- A sprung seat under a folding handle's fork: it holds the handle folded or raised and stops it rattling.
- Levels are below the pan's front face, on the spindle's axis.
- Fork: 23 mm wide with an 11.3 mm gap; it rests on the part's top at 11.5 mm. Swinging it pushes the part down 0.9 mm. It must be stopped before 1.8 mm, or the handle goes over backwards.
- Spindle head through the middle: 14 mm, with two flats 11 mm apart that the fork straddles; they end at 13.1 mm, and the head is round from there to 13.65 mm.
- Wave spring below: 22.5 mm outside, 18.5 mm inside, 62 to 94 N.
- Fixed washer: 18 mm outside, top at 13.9 mm.
- Fixed rim round the spring: 24.7 mm outside, top at 14.9 mm.
- Pan floor at 18 mm.
- Open to rain and grit; the zinc fork rubs on it at every lift.
- Quantity: 50,000 a year.

The fork slides on this part in the wet, so a plated surface would wear through. Polished 304 stainless keeps its face, and a shallow cup is quick to blank, draw and pierce.

The 1 mm sheet puts the underside at 12.5 mm. It lands on the washer after 1.4 mm, between the 0.9 mm that the fork needs and the 1.8 mm that it must not get.

The skirt is 27 mm outside and 25 mm inside, so it slides over the 24.7 mm rim and keeps grit from getting under it to the spring. At 4.6 mm high it overlaps the rim by 1.2 mm at rest and still clears the pan's floor by 0.5 mm when fully down. The 14.3 mm bore slides on the spindle's head. Beside each of the head's flats it leaves a gap up to 1.65 mm wide. The fork covers most of it at rest, but the flats end 0.6 mm below the underside, so some grit and water can get in there, at rest and as the handle starts and ends its swing. In mid-swing the part is more than 0.6 mm down, and the round head closes the bore to 0.15 mm a side.

The outer edge is rounded to R2.2, an easy draw.

The part in CadQuery (millimetres):

```python
"""Collar. Its top is at z = 0, which is 11.5 mm below the pan's front face; +Z points out of the pan."""

import cadquery as cq

HEAD_D = 14
COLLAR_D = 27
COLLAR_H = 4.6
COLLAR_T = 1
COLLAR_R = 1.2
COLLAR_BORE = HEAD_D + 0.3  # slides on the spindle's head


def collar_form(skin, height=COLLAR_H):
    """All that lies inside the collar's face (skin 0) or inside its hollow (skin COLLAR_T)."""
    return (
        cq.Workplane("XY", origin=(0, 0, -skin))
        .circle(COLLAR_D / 2 - skin)
        .extrude(-(height - skin))
        .faces(">Z")
        .edges()
        .fillet(COLLAR_R + COLLAR_T - skin)
    )


outside, inside = collar_form(0), collar_form(COLLAR_T)
collar = outside.cut(inside).faces(">Z").workplane(origin=(0, 0, 0)).hole(COLLAR_BORE)

result = collar
```
